Two connector boxes stand side by side on the flat top of a motor's housing, and water jets must not get in under them. Positions in mm: x across from the motor's middle, y rearward from the boxes' common datum.

- The flat is 83 wide.
- Metal pads under the boxes hold them 0.8 above it. Power box: pads 6 across at x = -1 and 34, y = -11.5 and 7. Signal box: 4.8 across at x = -34.5 and -11.5, y = -10.5 and 7.
- Leads and sockets need openings. Power: 22 wide about x = 16.5, y = -11 to 13. Signal: 12 wide about x = -23, y = -9.5 to 13.
- Feet: y = -16 to 16 (power), -14 to 16 (signal).
- The leads must not chafe on the openings' metal edges.
- The housing can reach 107 °C at full load.
- 5,000 sets a year.

One gasket under both boxes is a single piece to lay down. It is cut from 1 mm nitrile sheet with a steel-rule die, the cheapest tool for a flat shape.

The pads fix the gap at 0.8 mm, so the rubber is squeezed by a fifth however hard the screws are tightened. Holes 0.3 mm larger than the pads let metal meet metal.

The outline is 80.4 x 33.7 mm. It leaves at least 3 mm of rubber between any hole or opening and the edge, enough to survive handling. In front of the signal box's screws the foot squeezes only about 1 mm of it, so sealing is to be tested. The two openings are cut 0.3 mm inside the given sizes, so at the sides and the rear soft rubber and not aluminium touches the leads.

Nitrile is near its heat limit at 107 °C and will harden over the years. I accept that for the price.

The model, in FreeCAD:

```python
"""Box gasket."""

import math
import FreeCAD as App
import Part
from FreeCAD import Vector

FLAT = 41.5                      # half the width of each flat side
BOX_WALL = 3
GASKET_T = 1
POWER = dict(x=16.5, foot=(-16, 16), front=-14,
             screw_x=17.5, screw_y=(-11.5, 7), room=22, port=(0, 13), pad=6)      # receptacle MIL-DTL-5015 size 24
SIGNAL = dict(x=-23, front=-12.5,
              screw_x=11.5, screw_y=(-10.5, 7), room=12, port=(1, 13), pad=4.8)   # receptacle M23


def inset(corners, by):
    """A rectangular outline moved inward; its radii keep their centres."""
    mid_x = sum(p[0] for p in corners) / len(corners)
    mid_y = sum(p[1] for p in corners) / len(corners)
    return [(x - math.copysign(by, x - mid_x), y - math.copysign(by, y - mid_y), r - by) for x, y, r in corners]


def shape(corners, height):
    """A plate through corners (x, y, radius)."""
    points = [Vector(x, y, 0) for x, y, _ in corners]
    plate = Part.Face(Part.makePolygon(points + points[:1])).extrude(Vector(0, 0, height))
    for radius in sorted({p[2] for p in corners}):
        spots = [Vector(x, y, height / 2) for x, y, r in corners if r == radius]
        edges = [e for e in plate.Edges if any(e.CenterOfMass.distanceToPoint(p) < 1e-4 for p in spots)]
        plate = plate.makeFillet(radius, edges)
    return plate


def box_screws(box):
    return [(side * box["screw_x"], y) for y in box["screw_y"] for side in (-1, 1)]


def opening(box, front, rear):
    """Corners of an opening as wide as a box's well, about the middle of its foot."""
    w = box["room"] / 2
    return [(-w, front, 3.5), (w, front, 3.5), (w, rear, 3.5), (-w, rear, 3.5)]


def gasket_outline():
    w, front, rear = FLAT - 1.3, POWER["foot"][0] - 1.7, POWER["foot"][1]
    return [(-w, front, 4), (w, front, 4), (w, rear, 1), (-w, rear, 1)]


def gasket_port(box):
    """A little smaller than the well, and just inside the port's sides and rear, to keep the leads off their edges."""
    return [(x + box["x"], y, r) for x, y, r in inset(opening(box, box["front"] + BOX_WALL, box["port"][1]), 0.3)]


def gasket_hole(box):
    return box["pad"] + 0.3


part = shape(gasket_outline(), GASKET_T)
for box in (POWER, SIGNAL):
    part = part.cut(shape(gasket_port(box), GASKET_T))
    for x, y in box_screws(box):
        part = part.cut(Part.makeCylinder(gasket_hole(box) / 2, GASKET_T, Vector(x + box["x"], y, 0)))

result = part
Part.show(result)
```
